- The tilting wrist of a robot arm. It holds the last motor and the bearing of the tool flange, and pivots on one side only.
- Datum: the wrist's centre; x is the pivot's axis, z the tool's.
- Pivot, at -x: thrust bearing, bore 25.4, from 22.5 to 26.1 mm out; taper bearing, bore 17, back face 41.75 mm out. A shim and an end cap with an M4 screw preload them, so the taper must slide.
- Belt pulley, at +x: seats 22.5 mm out, spigot ø7 × 3, two M3 screws 12.4 mm apart. The belt's middle is 35.25 mm out.
- Motor: gearbox ø32 below z -3.5, pilot ø20 × 3, M3 on a 26 circle.
- Flange bearing: ø35, z 9 to 23, clamped by a cap that seats at z 20. A set screw at z 5 must be reachable.
- Cable clip, on the -y side: one M4 screw at x -6, z -0.25.
- Loads: belt 264 N; payload 1.9 kg.
- 200 a year.

With the belt on one side and the pivot on the other, the pivot's journal is the critical section. At its root the belt bends it with 264 × 0.062 = 16 N m. On ø17 that is 34 MPa, safe for 6061-T6, provided there is no joint there. So journal and housing are milled as one piece.

The body is 45 mm square and 40 mm high. The journal is ø16.98, for a sliding taper bearing, behind a ø25.36 step that centres the thrust set.

Inside, a 6.5 mm wall carries the motor. Below it a ø32.5 bore takes the gearbox; above it the ø35 seat holds 11 mm of the flange bearing and leaves a 5 mm wall. The cap surrounds the remaining 3 mm and clamps the ring from above.

The pulley's threads run into the edge of the motor's wall, where there is metal for them. A 3.2 mm side hole lets a key reach the set screw.

CAD program (FreeCAD, mm):

```python
"""J6 housing."""

import math

import FreeCAD as App
import Part
from FreeCAD import Vector

RIGHT = Vector(1, 0, 0)
LEFT = Vector(-1, 0, 0)
BACK = Vector(0, -1, 0)
UP = Vector(0, 0, 1)
DOWN = Vector(0, 0, -1)
FIT = 0.04
SLIDE = 0.02
LEAD_IN = 0.5
PILOT_RELIEF = 0.5  # a recess is that much deeper than its pilot is long, so that only the flange bears
SHIM = 0.5  # DIN 988 packs of 0.2 to 0.8 set the preload of J1 to J5, so that their screws clamp solid
CLEARANCE = {3: 3.4}
PITCH = {3: 0.5, 4: 0.7}
SUNK_BELOW = 0.2  # how far a countersunk head lies under the face
CLIP_T = 1.2


def polar(radius, angle):
    return radius * math.cos(math.radians(angle)), radius * math.sin(math.radians(angle))


def circle_z(z, diameter, count, start=0):
    """Points evenly spaced about the z axis."""
    return [Vector(*polar(diameter / 2, start + 360 * k / count), z) for k in range(count)]


def circle_x(x, diameter, count, start=0):
    """Points evenly spaced about the x axis."""
    return [Vector(x, p.x, p.y) for p in circle_z(0, diameter, count, start)]


J5_BEARING_BORE, J5_BEARING_WIDTH, J5_BEARING_CUP = 17, 13.25, 11
J5_THRUST_BORE, J5_THRUST_WIDTH = 25.4, 3.6
J6_BEARING = (17, 35, 14)
J6_MOTOR_PILOT, J6_MOTOR_CIRCLE = 20, 26

KEY_ACCESS = 3.2
J6_HOUSING_W, J6_HOUSING_Z, J6_HOUSING_EDGE = 45, (-20, 20), 1
J5_BOSS_X = -39.5
J5_THRUST_X = -J6_HOUSING_W / 2 - J5_THRUST_WIDTH
J5_CUP_BACK = J5_BOSS_X + J5_BEARING_CUP
J5_CONE_BACK = J5_CUP_BACK - J5_BEARING_WIDTH
POST_END, POST_SHOULDER = J5_CONE_BACK - SHIM - 1, J5_THRUST_X - 0.5
CAP_X = (-46, J5_BOSS_X - 0.5)
WRIST_PULLEY_X = (J6_HOUSING_W / 2, 29.5, 41)
WRIST_SPIGOT = (7, 3)
J6_WALL_Z, J6_ROOM = (-3.5, 3), 32.5
J6_BEARING_Z = (9, 9 + J6_BEARING[2])  # the cap clamps the outer ring; the inner one is pressed on between the mount's neck and a circlip
J6_CAP_TOP = 25

# how far the screws reach into the housing
POST_SCREW_REACH = 16 + SUNK_BELOW - (POST_END - CAP_X[0])
WRIST_PULLEY_SCREW_REACH = 22 + 3.2 - (WRIST_PULLEY_X[2] - WRIST_PULLEY_X[0])
J6_CAP_SCREW_REACH = 12 + SUNK_BELOW - (J6_CAP_TOP - J6_HOUSING_Z[1])
WRIST_CLIP_SCREW_REACH = 8 - 2 * CLIP_T


def holes(shape, points, way, diameter, depth, lead_in=0):
    """Flat-bottomed holes, down from each point of a face that looks that way."""
    for point in points:
        shape = shape.cut(Part.makeCylinder(diameter / 2, depth, point, -way))
        if lead_in:
            shape = shape.cut(Part.makeCone(diameter / 2 + lead_in, diameter / 2, lead_in, point, -way))
    return shape


def bore(shape, at, way, diameter, depth, lead_in=LEAD_IN):
    return holes(shape, [at], way, diameter, depth, lead_in)


def tapped_holes(shape, points, way, m, reach):
    """Threads for the screws, three pitches deeper than they reach."""
    return holes(shape, points, way, m, round(reach + 3 * PITCH[m], 1))


half, (rear, front) = J6_HOUSING_W / 2, J6_HOUSING_Z
housing = Part.makeBox(J6_HOUSING_W, J6_HOUSING_W, front - rear, Vector(-half, -half, rear))
upright = [e for e in housing.Edges if e.BoundBox.ZLength > (front - rear) / 2]
housing = housing.makeChamfer(J6_HOUSING_EDGE, upright)

post_r, shoulder_r = (J5_BEARING_BORE - SLIDE) / 2, (J5_THRUST_BORE - FIT) / 2
profile = Part.makePolygon([
    Vector(POST_END, 0, 0),
    Vector(POST_END, post_r - LEAD_IN, 0),
    Vector(POST_END + LEAD_IN, post_r, 0),
    Vector(POST_SHOULDER, post_r, 0),
    Vector(POST_SHOULDER, shoulder_r - LEAD_IN, 0),
    Vector(POST_SHOULDER + LEAD_IN, shoulder_r, 0),
    Vector(-half, shoulder_r, 0),
    Vector(-half, 0, 0),
    Vector(POST_END, 0, 0),
])
post = Part.Face(profile).revolve(Vector(0, 0, 0), RIGHT, 360)
housing = housing.fuse(post).removeSplitter()

housing = bore(housing, Vector(0, 0, front), UP, J6_BEARING[1], front - J6_BEARING_Z[0])
housing = bore(housing, Vector(0, 0, front), UP, J6_ROOM, front - J6_WALL_Z[1], 0)
housing = bore(housing, Vector(0, 0, front), UP, J6_MOTOR_PILOT + 0.1, front - rear, 0)
housing = bore(housing, Vector(0, 0, rear), DOWN, J6_ROOM, J6_WALL_Z[0] - rear)
housing = bore(housing, Vector(half, 0, 0), RIGHT, WRIST_SPIGOT[0], WRIST_SPIGOT[1] + PILOT_RELIEF, 0.3)
housing = holes(housing, circle_z(J6_WALL_Z[1], J6_MOTOR_CIRCLE, 4, 45), UP, CLEARANCE[3], J6_WALL_Z[1] - J6_WALL_Z[0])
housing = tapped_holes(housing, [Vector(POST_END, 0, 0)], LEFT, 4, POST_SCREW_REACH)
housing = tapped_holes(housing, circle_x(half, 12.4, 2), RIGHT, 3, WRIST_PULLEY_SCREW_REACH)
housing = tapped_holes(housing, circle_z(front, 49, 4, 45), UP, 3, J6_CAP_SCREW_REACH)
housing = tapped_holes(housing, [Vector(-6, -half, sum(J6_WALL_Z) / 2)], BACK, 4, WRIST_CLIP_SCREW_REACH)
housing = holes(housing, [Vector(0, 7.5 + half, 5)], -BACK, KEY_ACCESS, half)  # the key's way to the set screw

result = housing.removeSplitter()
Part.show(result)
```
